Between a gearbox and the carriage of a CNC router sits this part, which carries the whole drive and lets the fitter set its pinion against a rack by at least ±5 mm up or down. Taking the gearbox's axis and output face as datum, the gearbox has a 60 h7 pilot, 3 mm high, and four M6 threads on a 70 mm circle at 45° to the upright; the carriage lies flat against the part's other side with four M8 threads, 120 mm across by 54 mm high, centred 12 mm to one side of the axis, and a fitted pinion of 42.3 mm must pass through. At stall the rack pushes with 2.1 kN, 59 mm in front of the gearbox face; there is room for 160 × 100 mm, the air is dusty, and we need 3,000 a year.

A flat part with a 2.1 kN load on a 59 mm lever wants thickness rather than shape. It is 12 mm S235, 140 × 86 mm, with outline and middle hole laser-cut and the fits milled.

The 12 mm is used from both sides. A 60 mm recess, 3.5 mm deep, takes the 3 mm pilot from behind. From the front, 6.5 mm counterbores sink the M6 heads, so the carriage can lie flat. That leaves 5.5 mm of steel under each head and 2 mm between the depths of recess and counterbore.

The middle hole is 45 mm, which clears the pinion by 1.35 mm all round, so the plate can go on last.

Four upright slots, 9 × 21 mm, let M8 screws move ±6 mm. They stand 120 × 54 mm apart and, like the outline, are shifted 12 mm from the axis. That leaves 5.5 mm of edge beside them. The edges are chamfered 0.8 mm, and paint keeps off rust.

The model, in CadQuery:

```python
"""Plate. The gearbox's axis is z; the carriage lies against z = 0 and the gearbox's output face against z = 12."""

import math
import cadquery as cq

SEAM = 0.3  # chamfer at the mouth of the pilot's recess
CLEAR = {2.5: 2.7, 3: 3.4, 4: 4.5, 5: 5.5, 6: 6.6}
PILOT_D = 60
FACE_CIRCLE = 70
FACE_ANGLES = (45, 135, 225, 315)
PLATE_W, PLATE_H, PLATE_T, PLATE_CORNER, PLATE_EDGE, PLATE_OFFSET = 140, 86, 12, 2, 0.8, -12
PLATE_HOLE_D, PLATE_RECESS = 45, 3.5  # lets the pinion through
PLATE_COUNTERBORE_D, PLATE_COUNTERBORE = 11, 6.5
SLOT_W, SLOT_L, SLOT_ACROSS, SLOT_HIGH = 9, 21, 120, 54  # for M8 screws into the carriage


def polar(radius, angle):
    return radius * math.cos(math.radians(angle)), radius * math.sin(math.radians(angle))


SLOT_SPOTS = [(PLATE_OFFSET + i * SLOT_ACROSS / 2, j * SLOT_HIGH / 2) for i in (-1, 1) for j in (-1, 1)]

plate = (
    cq.Workplane("XY", origin=(PLATE_OFFSET, 0, 0))
    .box(PLATE_W, PLATE_H, PLATE_T, centered=(True, True, False))
    .edges("|Z").fillet(PLATE_CORNER)
    .faces("|Z").edges().chamfer(PLATE_EDGE)
)
plate = (
    plate.faces(">Z").workplane(origin=(0, 0, PLATE_T))
    .cboreHole(PLATE_HOLE_D, PILOT_D, PLATE_RECESS)
    .faces(">Z").edges(cq.selectors.RadiusNthSelector(-1)).chamfer(SEAM)
)
plate = plate.cut(
    cq.Workplane("XY").pushPoints(SLOT_SPOTS).slot2D(SLOT_L, SLOT_W, 90).extrude(PLATE_T)
)
plate = (
    plate.faces("<Z").workplane(origin=(0, 0, 0))
    .pushPoints([polar(FACE_CIRCLE / 2, a) for a in FACE_ANGLES])
    .cboreHole(CLEAR[6], PLATE_COUNTERBORE_D, PLATE_COUNTERBORE)
)

result = plate
```
